When our towing robot drives under its cart, two bars below the cart's plate lead a tapered plastic wedge home. Design the right-hand bar so that it also serves on the left.

Datum: the wedge's centre line at the latch pin, cart home; y is the robot's way in, z = 0 the cart plate's underside. The wedge's half width is 130 at y = −208, 100 at y = 80 and 50 at y = 170. It lies between z = −4 and −19, on the robot's deck; over the last 30 mm of its nose the top slopes down by 9 mm, to run under the plate of a low cart. The cart may stand 5 mm low, and the bar mustn't touch the deck then.

The cart plate ends at x = 151 and runs from y = −206 to 296. M6 screws come down through it at x = 141, y = −190 and 280, and enter 9 mm.

At home the bars stop the wedge's nose: 520 N along y for the pair. Indoors, rubbed at every docking. 300 a year.

The bar is laser-cut from 12 mm 6061 plate. It overlaps the wedge by 8 mm in height and clears the deck by 7 mm, more than the 5 mm that a low cart takes.

Its inner face starts at x = 131 and tapers 6° with the wedge, 1 mm away at home. The wedge's nose, 50 mm in half width, therefore enters with 81 mm of play each side, which closes only at the end. Past y = 78 a wing follows the nose's slope exactly and is the stop.

Each stop takes 260 N along y, which on its 29° slope also pushes the bar outward with about 470 N. Between the screws, the weakest place is the 20 mm wide bar behind the wing: about 35 N·m there gives 44 N/mm².

Both M6 threads go right through and the bar is flat, so turned over it is the left one. Hard anodising resists the rubbing.

CAD program (OpenSCAD, mm):

```openscad
// Guide bar. The right one; turned over it is the left. It follows the wedge's flank, and its wing is the seat of the wedge's nose.
// x and y are the brief's; z = 0 is the middle of the bar's thickness, 6 mm below the cart plate's underside.

$fn = 96;
eps = 0.01;

WEDGE_HALF = 130;
// the flanks taper 6 degrees, so the side play closes only at home
WEDGE_KNEE = 80;
WEDGE_KNEE_HALF = 100;
WEDGE_NOSE = 170;
WEDGE_NOSE_HALF = 50;
TUBE_D = 32;
LEG_Y = [-190, 280];
TUBE_R = TUBE_D / 2;
CART_PLATE_HALF = 151;
GUIDE_BAR_T = 12;
GUIDE_BAR_W = 20;
GUIDE_PLAY = 1;
CART_BOLT_X = CART_PLATE_HALF - GUIDE_BAR_W / 2;

function unit(v) = v / norm(v);
function xy(q) = [q[0], q[1]];

// The points of an arc of radius r at corner p, between its neighbours.
function corner(before, p, after, r) =
    let (
        back = unit(before - p),
        on = unit(after - p),
        half = acos(back * on) / 2,
        centre = p + unit(back + on) * r / sin(half),
        start = p + back * r / tan(half) - centre,
        a0 = atan2(start[1], start[0]),
        turn = sign(cross(on, back)) * (180 - 2 * half),
        steps = ceil($fn * abs(turn) / 360)
    )
    [for (i = [0:steps]) centre + r * [cos(a0 + turn * i / steps), sin(a0 + turn * i / steps)]];

// A polygon with rounded corners; a point's third number is its own corner radius.
module outline(points, radius) {
    n = len(points);
    polygon([
        for (k = [0:n - 1])
            each corner(xy(points[(k + n - 1) % n]), xy(points[k]), xy(points[(k + 1) % n]),
                        len(points[k]) > 2 ? points[k][2] : radius)
    ]);
}

module holes(d, points) {
    for (p = points)
        translate(p)
            cylinder(d = d, h = GUIDE_BAR_T + 2 * eps, center = true);
}

back = CART_PLATE_HALF - GUIDE_BAR_W;
wing = 75;
function on_taper(x) =
    [x, WEDGE_KNEE + (WEDGE_KNEE_HALF - x) * (WEDGE_NOSE - WEDGE_KNEE) / (WEDGE_KNEE_HALF - WEDGE_NOSE_HALF)];
near = LEG_Y[0] - TUBE_R;
far = LEG_Y[1] + TUBE_R;

module bar() {
    difference() {
        linear_extrude(height = GUIDE_BAR_T, center = true)
            outline([
                [WEDGE_HALF + GUIDE_PLAY, near],
                [CART_PLATE_HALF, near],
                [CART_PLATE_HALF, far],
                [back, far],
                [back, WEDGE_NOSE, 8],
                [wing, WEDGE_NOSE - 20],
                on_taper(wing),
                on_taper(WEDGE_KNEE_HALF + GUIDE_PLAY)
            ], 2);
        holes(6, [for (y = LEG_Y) [CART_BOLT_X, y]]);
    }
}

bar();
```
